A lifting belt passes behind the carriage of our basket lift. On its left it bears on a roller. On the right, something has to keep it from swinging into the belt's anchor when it goes slack; that is this part.

It stands out backward from an 8 mm plate, at a hole countersunk in front for an M5 screw. With that hole as datum, the taut belt runs 31.5 mm to the left and the anchor block begins 7 mm to the right. The belt is 25 mm wide, and its edges are 15.5 and 40.5 mm behind the plate. There is room for 60 mm behind the plate. A slack belt pushes with no more than 20 N. Fitters thread the belt past the free end. Damp air, 30 a year.

The taut belt never touches this part, so it needs no bearing: a plain round pin will do. It is turned from 303 stainless, which cuts well and needs no coating in damp air.

At 10 mm diameter it stays 2 mm clear of the anchor block. It is 48 mm long, 7.5 mm beyond the belt's far edge, so a slack belt can wander without slipping off the end. Even with 20 N at the tip, 20 x 48 / 98 mm³ gives only 10 MPa.

An M5 thread 14 mm deep in its base takes a screw from the front of the plate. The free end has a 1 mm chamfer, so the belt doesn't snag when it is threaded past.

The model, in OpenSCAD:

```openscad
// Guide bolt.

$fn = 96;

thread = 5;
pitch = 0.8;
tap_drill = 4.2;
guide_bolt_d = 10;
guide_bolt_length = 48;
guide_nose = 1;
plate_screw_depth = 14;
eps = 0.01;

// Blind hole that ends in the drill's point.
module drilled(d, depth) {
    tip = d / 2 / tan(59);
    rotate_extrude()
        polygon([[0, eps], [d / 2, eps], [d / 2, -depth], [0, -depth - tip]]);
}

// Blind thread, drilled three pitches deeper.
module tapped(d, depth) {
    drilled(tap_drill, depth + 3 * pitch);
    translate([0, 0, -depth])
        cylinder(d = d, h = depth + eps);
}

module guide_bolt() {
    r = guide_bolt_d / 2;
    difference() {
        rotate_extrude()
            polygon([
                [0, -guide_bolt_length],
                [r - guide_nose, -guide_bolt_length],
                [r, -guide_bolt_length + guide_nose],
                [r, 0],
                [0, 0]
            ]);
        tapped(thread, plate_screw_depth);
    }
}

guide_bolt();
```
